The folding blades of a drone propeller turn on bushes that are held from below by a hub. Your part holds their upper ends, so that the blades' pull doesn't tip them.

Zero is the top of the hub's centre block, on the rotor's axis. The block is 17 mm wide along the line of the blades and about 30 mm across it. Two M4 screws pass down through it, 11 mm either side of the axis, across that line.

The bushes stand 24 mm either side, on the line of the blades. Their shoulders are at zero, and 7 mm spigots rise 2.7 mm above. An M5 bolt through each has a nut and a 10 mm washer on top, and must clamp your part onto the bush's shoulder.

Each bush pulls outward with about 1.1 kN at 6,200 rpm. Make 720 a year.

The two pulls are equal and opposite, so the part is a tie: a flat strip does the work. It is cut by laser from 3 mm 6061-T6 sheet. Only the bushes' seats need accuracy, so those two 7 mm holes are drilled and reamed in a jig.

At 3 mm the strap is 0.3 mm thicker than the spigots are long. The nuts therefore clamp the strap onto the bushes and don't land on the spigots.

The ends are rounded at 11 mm about each pivot. The net section there is (22 - 7) x 3 = 45 mm², which gives 1,100 / 45 = 24 MPa. The middle widens to 32 mm to surround the M4 screws. Their holes are 4.5 mm, so the bushes alone settle where the strap lies.

CAD program (CadQuery, mm):

```python
"""Hub strap."""

import math
import cadquery as cq

CLEAR = {3: 3.4, 4: 4.5, 5: 5.5, 6: 6.6}
BLADE_PIVOT = 24
HUB_END_R = 11
HUB_WAIST_R = 16
HUB_SCREW_X = 11
BLADE_SPIGOT = 7
STRAP_T = 3


def polar(radius, angle):
    return radius * math.cos(math.radians(angle)), radius * math.sin(math.radians(angle))


HUB_SCREWS = [(-HUB_SCREW_X, 0), (HUB_SCREW_X, 0)]
BLADE_PIVOTS = [(0, BLADE_PIVOT), (0, -BLADE_PIVOT)]


def hub_outline():
    """Round about the shaft and about each pivot, with tangents between."""
    lean = math.degrees(math.asin((HUB_WAIST_R - HUB_END_R) / BLADE_PIVOT))
    (x0, y0), (x1, y1) = polar(HUB_WAIST_R, lean), polar(HUB_END_R, lean)
    return (
        cq.Workplane("XY")
        .moveTo(x0, -y0)
        .threePointArc((HUB_WAIST_R, 0), (x0, y0))
        .lineTo(x1, BLADE_PIVOT + y1)
        .threePointArc((0, BLADE_PIVOT + HUB_END_R), (-x1, BLADE_PIVOT + y1))
        .lineTo(-x0, y0)
        .threePointArc((-HUB_WAIST_R, 0), (-x0, -y0))
        .lineTo(-x1, -BLADE_PIVOT - y1)
        .threePointArc((0, -BLADE_PIVOT - HUB_END_R), (x1, -BLADE_PIVOT - y1))
        .close()
    )


strap = hub_outline().extrude(STRAP_T)
strap = strap.cut(
    cq.Workplane("XY").pushPoints(HUB_SCREWS).circle(CLEAR[4] / 2).extrude(STRAP_T)
)
strap = strap.cut(
    cq.Workplane("XY").pushPoints(BLADE_PIVOTS).circle(BLADE_SPIGOT / 2).extrude(STRAP_T)
)

result = strap
```
